- One moving vane for three slotted light sensors on a lift. It rides on the nut yoke; the carriage stands loose on that yoke and can rise 4.6 mm off it.
- Datum: the yoke's top and rear faces and its middle plane. The yoke is 10 mm thick and can be tapped at the rear. In its middle a hub, 50 mm wide and flush at the rear, stands 5 mm above that top face; no height is taken from the hub.
- Carriage sensor: beam 42 mm up in the middle plane; slot 5 mm wide, 5.5 to 14.5 mm behind the datum. It must see light while the carriage is seated and go dark at 2 mm of rise. Its base begins 35.5 mm up.
- Two limit sensors on a fixed rail: slots 7.5 to 16.5 mm behind the datum. They trip 2 mm before the lift's stops; their heights can follow this part. Sensor bodies are 13 mm high and must not meet.
- Carriage: rear face 1 mm in front of the datum; an 8.5 mm screw head stands out 18.5 mm to the right, 34 mm up.
- Quantity: 100 a year.

All three slots lie in one plane, so a single blade can serve them. It is 1.5 mm DC01, laser cut, bent once across a 12 mm neck and zinc plated. In a 5 mm slot it has 1.75 mm on either side.

- **Notch:** 4 mm high and centred on the carriage sensor's beam. Light passes while the carriage is seated, and 2 mm of rise brings the notch's edge into the beam. At the full 4.6 mm the blade still covers it. The notch is cut 5 mm into the blade's rear edge, so light passes only if the beam lies in the outer 4 mm of the sensor's slot; check this on the sensor's drawing before the blade is cut.
- **Blade:** 40 mm high; its two ends trip the limit sensors. They stand 20 mm from the notch's middle, so at the lift's stops the sensor bodies pass no closer than 20 − 2 − 13 = 5 mm.
- **Depth:** the blade spans 6.5 to 15.5 mm behind the yoke, 1 mm clear of the slots' floors.
- **Foot:** 38 mm wide, with two M3 holes, tapering upward to the neck. The slanting edge passes the carriage's screw head by 3 mm, and the neck ends 1.5 mm below the sensor's base.

CAD program (build123d, mm):

```python
"""Switch flag. Origin in the middle plane, on the yoke's rear face and 34 above its top; Y runs to the rear. Rises from the yoke behind the carriage. The blade's ends trip the limit sensors; the carriage's sensor sees through its notch while the carriage is seated."""

from build123d import *

CLEARANCE = {3: 3.4, 4: 4.5, 5: 5.5, 6: 6.6, 8: 9}
EDGE = 0.5
SHEET = 1.5
BUSH_L = 68
YOKE = (104, 52, 10)
YOKE_Z = -BUSH_L / 2 - YOKE[2]
LIFT_OFF_Z, LIFT_OFF_TRIP = 8, 2  # the carriage's sensor, and the rise at which the flag darkens it
FLAG_H, FLAG_REACH, FLAG_BLADE_W, FLAG_NOTCH, FLAG_NECK, FLAG_FOOT = 40, 15.5, 9, 5, (8, 12), (3, 41)
FLAG_Z, FLAG_SCREWS = LIFT_OFF_Z - FLAG_H / 2, [(x, YOKE_Z + YOKE[2] / 2) for x in (8, 36)]
UP = (0, 0, 1)
REAR = (0, 1, 0)
UNDER = (Align.CENTER, Align.CENTER, Align.MAX)


def facing(way, *points):
    """Places on a face that looks that way."""
    return [Plane(point, (0, 1, 0) if way[0] else (1, 0, 0), way).location for point in points]


def drill(places, diameter, depth):
    with Locations(*places):
        Cylinder(diameter / 2, depth, align=UNDER, mode=Mode.SUBTRACT)


def folded(plane, thickness, corners):
    """Section of a folded sheet along its middle line; the inside radius is one thickness."""
    with BuildSketch(plane) as section:
        with BuildLine():
            FilletPolyline(*corners, radius=1.5 * thickness)
        trace(line_width=thickness)
    return section.sketch


def flag_line():
    return [(FLAG_NECK[0], SHEET / 2), (0, SHEET / 2), (0, FLAG_REACH)]


(neck_w, neck_h), (heel, toe) = FLAG_NECK, FLAG_FOOT
with BuildPart() as flag:
    extrude(folded(Plane.XY.offset(FLAG_Z), SHEET, flag_line()), neck_h, dir=UP)
    with BuildSketch(Plane.XZ) as web:
        Polygon((heel, YOKE_Z), (toe, YOKE_Z), (toe, YOKE_Z + YOKE[2]), (neck_w, FLAG_Z + neck_h), (heel, FLAG_Z + neck_h), align=None)
        fillet(web.vertices().filter_by_position(Axis.Y, YOKE_Z, FLAG_Z), SHEET)
    extrude(amount=SHEET, dir=REAR)
    with BuildSketch(Plane.YZ), Locations((FLAG_REACH, LIFT_OFF_Z)):
        Rectangle(FLAG_BLADE_W, FLAG_H, align=(Align.MAX, Align.CENTER))
        RectangleRounded(2 * FLAG_NOTCH, 2 * LIFT_OFF_TRIP, EDGE, mode=Mode.SUBTRACT)
    extrude(amount=SHEET / 2, both=True)
    drill(facing(REAR, *[(x, SHEET, z) for x, z in FLAG_SCREWS]), CLEARANCE[3], SHEET)

result = flag.part
```
